A picking robot lifts a tomato from below while shears cut its stalk, then tips it into a tray. This part holds the fruit. It swings on a cross axis, the datum, from 30° up to 70° down.

- Fruit: 70 to 80 mm, 250 g, its middle 56 mm ahead of the axis.
- Servo horn on one side: face 13 mm from the hand's middle, 16 mm across, two M2 threads on a 12 mm circle.
- Hand plate on the other side: inner face 28 mm from the middle, 4 mm thick, with a 6.3 mm hole on the axis.
- Under the fruit: a film sensor, 18 mm across and 0.5 mm thick, with a foam pad 26 mm across and 8 mm thick on it. The sensor's lead has a plug of 6 × 5 mm.
- Juice and water must drain.
- The servo gives 0.3 N m.
- 10 a year.

A bowl, a stem and a fork with two unlike ends make one awkward shape, so I print it in one piece in PA12. Nylon is tough, light and unharmed by juice.

The bowl is part of a 70 mm sphere, 29 mm high outside and 19 mm deep inside, with a 2.5 mm side wall. Its inner rim is 64 mm wide. A 70 mm fruit sinks in until the foam carries it. An 80 mm fruit rests on the rim and still reaches about 5 mm into the foam, so the sensor feels every size. The floor is flat for sensor and pad.

An opening 8 mm wide at the back of the floor lets the plug through and drains water.

The fork spans the hand. One end is a 3 mm ear, screwed to the horn; the other has a 6 mm stub that turns in the plate's hole with 0.3 mm of play. The fruit asks 0.25 × 9.81 × 0.056 = 0.14 N m, about half of what the servo gives.

The part in CadQuery (millimetres):

```python
"""Cup. Its origin is on its hinge, in the hand's middle: x points forward, y up, and z along the hinge to the plate with the hole."""

import cadquery as cq

LEAD_IN = 0.5
CLEAR = 2.4
MINI_FLANGE, MINI_REACH, MINI_HORN, MINI_PCD = 20, 35, 16, 12
ARM_T = 4
HAND_HALF = 28
CUP_OUT = 56
CUP_R = 35
CUP_WALL = 2.5
CUP_DEPTH = 29
CUP_RIM = 3
CUP_STUB = 6
CUP_FLOOR = CUP_RIM - 19
FILM_LEAD = CUP_OUT - 6
CUP_SEAM = (0.8, 0.5)  # width and depth of the line down its front
CUP_HORN = -HAND_HALF + MINI_REACH - MINI_FLANGE


def block(x, y, z):
    return (
        cq.Workplane("XY")
        .box(x[1] - x[0], y[1] - y[0], z[1] - z[0])
        .translate((sum(x) / 2, sum(y) / 2, sum(z) / 2))
    )


centre, far = (CUP_OUT, CUP_RIM - CUP_DEPTH + CUP_R, 0), HAND_HALF - 0.5

bowl = (
    cq.Workplane("XZ", origin=centre)
    .sphere(CUP_R - CUP_WALL)
    .cut(block((0, 100), (-50, CUP_FLOOR), (-50, 50)))
)

seam = block((CUP_OUT, 100), (-50, 50), (-CUP_SEAM[0] / 2, CUP_SEAM[0] / 2)).cut(
    cq.Workplane("XY", origin=centre).circle(CUP_R - CUP_SEAM[1]).extrude(1, both=True)
)

horn = cq.Workplane("XY", origin=(0, 0, CUP_HORN)).circle(MINI_HORN / 2 + 1).extrude(3)

plate = (
    cq.Workplane("XY", origin=(0, 0, far - 4))
    .polyline([(-4, -3.6), (4, -3.6), (13, -9), (13, 9), (4, 3.6), (-4, 3.6)])
    .close()
    .extrude(4)
)

stub = (
    cq.Workplane("XY", origin=(0, 0, far - 1))
    .circle(CUP_STUB / 2)
    .extrude(HAND_HALF + ARM_T - (far - 1))
    .faces(">Z")
    .chamfer(LEAD_IN)
)

horn_screws = (
    cq.Workplane("XY", origin=(0, 0, CUP_HORN))
    .pushPoints([(0, MINI_PCD / 2), (0, -MINI_PCD / 2)])
    .circle(CLEAR / 2)
    .extrude(3)
)

result = (
    cq.Workplane("XZ", origin=centre)
    .sphere(CUP_R)
    .cut(seam)
    .cut(block((0, 100), (CUP_RIM, 50), (-50, 50)))
    .union(block((12, CUP_OUT - 28), (-5, 2), (-7, 7)))  # stem
    .union(block((10, 16), (-9, 9), (CUP_HORN, far)))  # fork
    .union(horn)
    .union(block((0, 13), (-9, 9), (CUP_HORN, CUP_HORN + 3)))
    .union(plate)
    .union(stub)
    .cut(bowl)
    .cut(horn_screws)
    .cut(block((FILM_LEAD - 22, FILM_LEAD), (CUP_FLOOR - 2.4, CUP_FLOOR), (-1.2, 1.2)))  # the way of the sensor's lead
    .cut(block((FILM_LEAD - 28, FILM_LEAD - 8), (CUP_FLOOR - 2.4, CUP_FLOOR + 4), (-4, 4)))  # its plug passes here, and water drains
)
```
